- Gives a bolted bracket a firm seat on the side of a thin-walled ram; a balancing cylinder lifts the ram by that bracket.
- Datum: the ram's lower end is z = 0, the middle of its side y = 0.
- Ram: 140 mm square tube, 4 mm wall, welded behind the pad.
- Room: gussets end at z = 60 and a slot begins at z = 190.
- Bracket: 12 mm back plate with four M8 × 20 screws at y = ±38, z = 98 and 142.
- Load: 1.36 kN upward, 160 mm out from the ram's side, for the machine's life.
- The bracket comes off for service.
- Yearly need: 40.

Four millimetres of tube wall hold about three turns of an M8 thread, too few for a joint that is loaded all the time and opened for service. The pad supplies the thread: it is 12 mm thick, and an M8 × 20 screw through the bracket's 12 mm back enters it by 8 mm.

The pull acts 148 mm out from the pad's face and gives 0.2 kN m. The bracket pivots on its upper edge, so the lower screws carry most, about 1 kN each.

The outline is 110 × 100 mm, laser-cut from S235. It leaves 15 mm of the ram's side at each edge for the weld, 7 mm of it flat before the tube's rounded corner. In height it runs from z = 80 to 180, 20 mm above the gussets and 10 mm below the slot. It spreads the load over far more wall than the screws would. It is welded to the ram and painted with it.

The model, in CadQuery:

```python
"""Rod pad. The origin is the middle of its back, 130 mm above the ram's lower end; x here is the brief's y, y is its z, and z points away from the ram."""

import cadquery as cq

ROD_PLATE = (110, 100, 12)
ROD_SCREWS = [(x, y) for x in (-38, 38) for y in (-32, 12)]


def plate(length, width, thickness, corner=3):
    return (
        cq.Workplane("XY")
        .box(length, width, thickness, centered=(True, True, False))
        .edges("|Z")
        .fillet(corner)
    )


result = (
    plate(*ROD_PLATE)
    .faces(">Z")
    .workplane(origin=(0, 0, 0))
    .pushPoints(ROD_SCREWS)
    .hole(8)
)
```
